This insulating piece joins the live blade of a 400 V switch to the knob that the hand pulls. Seen from the middle of its front face, the blade enters on the axis, 2 mm thick and up to 20 mm wide at the face, narrowing within 3 mm to two prongs, 16 mm wide overall and 6.2 mm apart, which end 10 mm in. An M6 stud runs through on the axis, and on the rear face the knob seats on a 16 mm circle with a spigot 12 mm across and 5 mm long; tightening to 1 N·m clamps the block with about 830 N. It must neither turn nor rock on the blade, should fit either way up, and has to stay within the knob's 40 mm guard; 30,000 a year.

Live prongs inside and a hand close behind ask for a heat-proof insulator that does not creep, so I compression mould it in phenolic (bakelite), drafted along the stud's axis.

A groove 4 mm wide and 4 mm deep lets the wide part of the blade in. Behind it, a close socket of 2.1 x 16.3 mm, 6 mm deep, grips the prongs against turning, rocking and spreading. Both are symmetrical, so the block fits either way up. The prong ends press on the socket's floor with about 55 MPa.

The rear recess, 12.3 mm across and 5.3 mm deep, takes the spigot with a little room, so the knob seats on the rear face. The stepped joint lengthens the path from the live stud to the nearest side to about 13 mm.

With 3.7 mm left between socket and recess, the block comes to 19 mm long. It is 30 x 22 mm across, inside the guard.

CAD program (CadQuery, mm):

```python
"""Handle block. z runs along the handle, from the grooved front face."""

from math import radians, tan
import cadquery as cq

DRAFT = 1
BAR_T = 2
END_V = 8  # both prongs end this far from the stud, so the block fits either way up
STUD_HOLE = 6.4
BLOCK_W, BLOCK_H, BLOCK_L, BLOCK_R = 30, 22, 19, 1.2
GROOVE_W, GROOVE_DEPTH = 4, 4
SEAT_PLAY, SEAT_END_PLAY, SEAT_DEPTH = 0.1, 0.3, 6  # a socket in the groove's floor holds the prongs against rocking and spreading
SPIGOT_D, SPIGOT_L, SPIGOT_PLAY = 12, 5, 0.3  # enters the block: 13 of creepage from the live stud to the outside
SEAT_U = GROOVE_DEPTH + SEAT_DEPTH

outline = cq.Sketch().rect(BLOCK_W, BLOCK_H).vertices().fillet(BLOCK_R + 0.5)
block = (
    cq.Workplane("XY", origin=(0, 0, BLOCK_L))
    .placeSketch(outline)
    .extrude(-BLOCK_L, taper=DRAFT)
    .faces("<Z")
    .edges()
    .fillet(BLOCK_R)
)

groove = cq.Workplane("XY").rect(GROOVE_W, 2 * BLOCK_H).extrude(GROOVE_DEPTH, taper=DRAFT)

seat_flare = 2 * SEAT_DEPTH * tan(radians(DRAFT / 2))
seat = (
    cq.Workplane("XY", origin=(0, 0, GROOVE_DEPTH))
    .rect(BAR_T + SEAT_PLAY + seat_flare, 2 * END_V + SEAT_END_PLAY + seat_flare)
    .extrude(SEAT_DEPTH, taper=DRAFT / 2)
)

# the bore is narrowest where the two pins meet
slope = tan(radians(DRAFT))
spigot_r = (SPIGOT_D + SPIGOT_PLAY) / 2
spigot_depth = SPIGOT_L + SPIGOT_PLAY
spigot_floor = BLOCK_L - spigot_depth
bore = (
    cq.Workplane("YZ")
    .polyline(
        [
            (0, 0),
            (STUD_HOLE / 2 + SEAT_U * slope, 0),
            (STUD_HOLE / 2, SEAT_U),
            (STUD_HOLE / 2 + (spigot_floor - SEAT_U) * slope, spigot_floor),
            (spigot_r, spigot_floor),
            (spigot_r + spigot_depth * slope, BLOCK_L),
            (0, BLOCK_L),
        ]
    )
    .close()
    .revolve(360, (0, 0, 0), (0, 1, 0))
)

result = block.cut(groove).cut(seat).cut(bore)
```
